The pilot's camera on a spraying drone hangs under the nose and is tilted by hand, from level to 60 degrees down. Please design its bracket.

The tilt axis runs across the aircraft, 27.5 mm below the tray that carries the bracket. The tray has two 4.5 mm holes on the centre line, 8 mm ahead of and behind the axis. The camera has a lug 30 mm wide with a 4.1 mm bore on the axis. In one side of the lug, 10 mm straight above the axis when level, is an M3 thread for fixing the angle; it moves forward as the camera tilts down.

The camera weighs 0.11 kg, with its mass about 30 mm below the axis, and jolts reach 3 g. The angle must hold, and the travel must end at both limits. It hangs in spray. One per aircraft, 2,400 a year.

At 3 g the camera turns the joint with 0.11 × 9.81 × 3 × 0.03 = 0.1 N m. Friction between two cheeks and the lug can hold that, so a U-shaped fork is enough. It is laser-cut from 2 mm 5052-H32, bent twice and powder-coated.

The cheeks stand 30 mm apart inside, the width of the lug, so that a bolt through the 4.2 mm axis holes clamps them on it. They are 42.5 mm long and end in a 15 mm radius round the axis. That is longer than the fork is wide, so the second bend needs a gooseneck punch.

An arc slot, 3.2 mm wide on a 10 mm radius, guides the M3 screw. It runs from straight above the axis to 60 degrees forward, and its ends are the stops. Both cheeks have the slot, though only one is used. Two 4.5 mm holes in the back match the tray.

The part in build123d (millimetres):

```python
"""Camera fork."""

import math
from build123d import *

ARM_Z = 476  # height of the arm axes and of the middle of the rails
SIDES = (1, -1)
CLEAR = {3: 3.4, 4: 4.5, 5: 5.5, 6: 6.6}
RAIL_H = 60
RAIL_UNDER = ARM_Z - RAIL_H / 2
TRAY_T = 2.5
NOSE_FLOOR = RAIL_UNDER
CARRIER_Z = NOSE_FLOOR - TRAY_T
CAMERA_Y = -300
TILT_Z = 416
TILT_RANGE = 60
FORK_W = 34
FORK_L = 30
FORK_T = 2
TILT_SLOT_R = 10
FORK_SCREWS = 8
TILT_HOLE, TILT_SLOT_W = 4.2, 3.2


def sin(degrees):
    return math.sin(math.radians(degrees))


def tan(degrees):
    return math.tan(math.radians(degrees))


def place(origin, z=(0, 0, 1), x=None):
    return Location(Plane(Vector(origin), x_dir=x, z_dir=z))


def spot(location, x=0, y=0, z=0):
    return (location * Pos(x, y, z)).position


def way(location, x=0, y=0, z=0):
    return spot(location, x, y, z) - location.position


def both_sides(points):
    """A closed outline from the points of its +X half."""
    return [*points, *((-p[0], *p[1:]) for p in reversed(points))]


def corners(points, closed=True):
    """The lines and arcs through points (x, y) or (x, y, corner radius)."""
    marks = []
    for k, p in enumerate(points):
        here = Vector(*p[:2])
        if len(p) < 3 or not p[2]:
            marks.append([here])
            continue
        back, on = ((Vector(*q[:2]) - here).normalized() for q in (points[k - 1], points[(k + 1) % len(points)]))
        half = back.get_angle(on) / 2
        marks.append([here + back * (p[2] / tan(half)), here + (back + on).normalized() * (p[2] / sin(half) - p[2]), here + on * (p[2] / tan(half))])
    edges = []
    for k, mark in enumerate(marks):
        if len(mark) == 3:
            edges.append(Edge.make_three_point_arc(*mark))
        following = marks[(k + 1) % len(marks)][0]
        if (closed or k + 1 < len(marks)) and (following - mark[-1]).length > 1e-4:
            edges.append(Edge.make_line(mark[-1], following))
    return edges


def outline(points, plane=Plane.XY):
    """A sketch face on the plane, facing the way the plane does."""
    area = sum(a[0] * b[1] - b[0] * a[1] for a, b in zip(points, [*points[1:], points[0]]))
    face = Face(Wire(corners(points if area > 0 else points[::-1])))
    return plane.location * face


def turned(profile, mode=Mode.ADD, at=Location()):
    """Revolves a profile of (radius, height) about Z."""
    return revolve(at * outline(profile, Plane.XZ), Axis(at.position, way(at, z=1)), mode=mode)


def boss(x, y, d, z0, z1, draft=0, mode=Mode.ADD):
    """A round boss or hole, d across at z0, that narrows toward z1."""
    return turned([(0, z0), (d / 2, z0), (d / 2 - abs(z1 - z0) * tan(draft), z1), (0, z1)], mode, Pos(x, y))


def block(points, z0, z1, draft=0, mode=Mode.ADD, plane=Plane.XY):
    """An outline at z0, extruded to z1 and narrowing on the way."""
    up = 1 if z1 > z0 else -1
    prism = extrude(outline([(x, up * y, *r) for x, y, *r in points]), abs(z1 - z0), taper=draft, mode=Mode.PRIVATE)
    return add(plane.location * place((0, 0, z0), (0, 0, up), (1, 0, 0)) * prism, mode=mode)


def rod(start, along, d, length, mode=Mode.ADD):
    return turned([(0, 0), (d / 2, 0), (d / 2, length), (0, length)], mode, place(start, along))


def channel(half, leg, t):
    """The section of a sheet channel, bent on a radius of one thickness: its back on y = 0, its legs toward +Y."""
    return both_sides([(half, 0, 2 * t), (half, leg), (half - t, leg), (half - t, t, t)])


FORK_BOLTS = [(0, CAMERA_Y + y * FORK_SCREWS) for y in SIDES]
FORK_DROP = CARRIER_Z - TILT_Z
FORK_LEG = FORK_DROP + FORK_L / 2
FORK_CHEEK = [(FORK_L / 2, 0), (FORK_L / 2, -FORK_LEG, FORK_L / 2), (-FORK_L / 2, -FORK_LEG, FORK_L / 2), (-FORK_L / 2, 0)]


def tilt_slot():
    """The arc in which the camera's clamp screw runs."""
    with BuildSketch() as slot:
        SlotArc(Edge.make_circle(TILT_SLOT_R, Plane((0, -FORK_DROP, 0)), 90, 90 + TILT_RANGE), TILT_SLOT_W)
    return slot.sketch


with BuildPart() as fork:
    block([(x, -y, *r) for x, y, *r in channel(FORK_W / 2, FORK_LEG, FORK_T)], -FORK_L / 2, FORK_L / 2, plane=Plane.XZ)
    block(FORK_CHEEK, -30, 30, mode=Mode.INTERSECT, plane=Plane.YZ)
    rod((-30, 0, -FORK_DROP), (1, 0, 0), TILT_HOLE, 60, Mode.SUBTRACT)
    extrude(Plane.YZ.location * tilt_slot(), 30, both=True, mode=Mode.SUBTRACT)
    for _, y in FORK_BOLTS:
        boss(0, y - CAMERA_Y, CLEAR[4], 0, -FORK_T, mode=Mode.SUBTRACT)

result = fork.part
```
